An upright linear axis, 130 mm wide, is too soft to carry its load alone and needs a straight backing. Heights are from the top of the foot it stands on. The carriage's middle travels from 101 to 1,101 mm and loads the upright with about 110 N m forward and 85 N m sideways. The axis has T-slots at ±42 mm and takes two 6 mm pins on its centre line, at 75 and 1,175 mm. Behind, two tapered ribs, 12 mm thick and 1,170 mm high, stand at ±22 mm. A cable guide, 16 to 656 mm up, is fixed along the left edge. A cable stay takes the axis's back above 1,231 mm. The whole column moves, so weight counts. Twenty a year.

The plate joins axis and ribs into one deep section. Alone, 12 mm thick, it would bend by about 50 mm under 110 N m at the top of travel, so it works as the ribs' flange. In 6061 it weighs 5 kg, a third of steel.

It is 130 mm wide like the axis and 1,190 mm high: this backs the 130 mm carriage's whole stroke and stays below the stay. Seven rows of M6 screws, 185 mm apart, hold the ribs at ±22 mm and the axis at ±42 mm. The rib screws' heads are sunk 7 mm in the front, because the axis covers them.

The lower edge has four M6 threads and two 5 mm dowels for the foot; 12 mm of thickness leaves 3 mm beside each thread. Two 6 mm dowels in front align the axis. M4 threads in the left edge take the guide. It is routed, then anodised.

The model, in build123d:

```python
"""Back plate."""

from collections import namedtuple
from build123d import *

PITCH = {3: 0.5, 4: 0.7, 5: 0.8, 6: 1, 10: 1.5, 12: 1.5}
CORE = {3: 2.5, 4: 3.3, 5: 4.2, 6: 5, 10: 8.5}
CLEARANCE = {3: 3.4, 4: 4.5, 5: 5.5, 6: 6.6, 10: 11}
COUNTERBORE = {3: 6, 4: 8, 5: 10, 6: 11}
COUNTERSINK = 2.3
RUN_OUT = 3  # pitches drilled beyond a blind thread
REAM_RUN_OUT = 1
REAM_STOCK = 0.1
DOWEL_PRESS = 0.02  # the piece that keeps a dowel is reamed so much under size
PX = (1, 0, 0)
MX = (-1, 0, 0)
MY = (0, -1, 0)
PZ = (0, 0, 1)
MZ = (0, 0, -1)
Holes = namedtuple("Holes", "kind size face points depth sink", defaults=[0])


def both(size, middle=0):
    return [middle - size, middle + size]


def row(first, pitch, count):
    return [first + k * pitch for k in range(count)]


def grid(xs, ys, zs):
    xs, ys, zs = (v if isinstance(v, list) else [v] for v in (xs, ys, zs))
    return [(x, y, z) for x in xs for y in ys for z in zs]


MODULE_L = 1280
MODULE_W = 130
HALF = MODULE_W / 2
RAIL_Y = 42
NOSE = 12
FLOOR_STATIONS = row(106, 220, 6)
LOCATOR_D = 6
LOCATOR_DEPTH = 5
LOCATOR_X = [FLOOR_STATIONS[0], FLOOR_STATIONS[-1]]
BED_L = MODULE_L + NOSE
BED_T = 15
BED_LOCATORS = Holes("ream", LOCATOR_D - DOWEL_PRESS, PZ, grid([BED_L - x for x in LOCATOR_X], 0, BED_T), LOCATOR_DEPTH)
BACK_X, BACK_T, BACK_H = -3, 12, 1190  # the back plate and its ribs brace the upright over its whole stroke
RIB_Y = 22
BACK_BOLT_Y = both(15) + both(45)
BACK_DOWEL_Y = both(30)
RIB_BOLT_Z = row(40, 185, 7)
UPRIGHT_H = MODULE_L + 1  # the module hangs on its dowels, clear of the foot
BACK_FRONT, BACK_REAR = BACK_X + BACK_T / 2, BACK_X - BACK_T / 2
BACK_FOOT_THREADS = Holes("tap", 6, MZ, grid(BACK_X, BACK_BOLT_Y, 0), 16)
BACK_DOWELS = Holes("ream", 5 - DOWEL_PRESS, MZ, grid(BACK_X, BACK_DOWEL_Y, 0), 8)
BACK_RIB_SCREWS = Holes("counterbore", 6, PX, grid(BACK_FRONT, both(RIB_Y), RIB_BOLT_Z), BACK_T, 7)
BACK_MODULE_SCREWS = Holes("clear", 6, MX, grid(BACK_REAR, both(RAIL_Y), RIB_BOLT_Z), BACK_T)
BACK_LOCATORS = BED_LOCATORS._replace(face=PX, points=grid(BACK_FRONT, 0, [UPRIGHT_H - x for x in LOCATOR_X]))
GUIDE_BOLT_Z = row(70, 180, 4)
BACK_GUIDE_THREADS = Holes("tap", 4, MY, grid(BACK_X, -HALF, GUIDE_BOLT_Z), 10)


def mouths(holes):
    return [Plane(point, z_dir=holes.face).location for point in holes.points]


def cut_holes(*patterns):
    for holes in patterns:
        size, depth = holes.size, holes.depth
        with Locations(*mouths(holes)):
            if holes.kind == "counterbore":
                CounterBoreHole(CLEARANCE[size] / 2, COUNTERBORE[size] / 2, holes.sink, depth)
            elif holes.kind == "countersink":
                CounterSinkHole(CLEARANCE[size] / 2, COUNTERSINK * size / 2, depth, 90)
            else:
                Hole((CLEARANCE[size] if holes.kind == "clear" else size) / 2, depth)
            if holes.kind == "tap":
                Hole(CORE[size] / 2, depth + RUN_OUT * PITCH[size])
            if holes.kind == "ream":
                Hole(round(size - REAM_STOCK, 1) / 2, depth + REAM_RUN_OUT)


def plate_outline(length, width, corner=0, middle=(0, 0)):
    with BuildSketch() as outline:
        with Locations(middle):
            Rectangle(length, width)
        if corner:
            chamfer(outline.vertices(), corner)
    return outline.sketch


def back_plate_outline():
    return plate_outline(MODULE_W, BACK_H, 1, (0, BACK_H / 2))


with BuildPart() as part:
    extrude(Plane.YZ.offset(BACK_REAR) * back_plate_outline(), BACK_T, PX)
    cut_holes(BACK_RIB_SCREWS, BACK_MODULE_SCREWS, BACK_FOOT_THREADS, BACK_DOWELS, BACK_LOCATORS, BACK_GUIDE_THREADS)

result = part.part
```
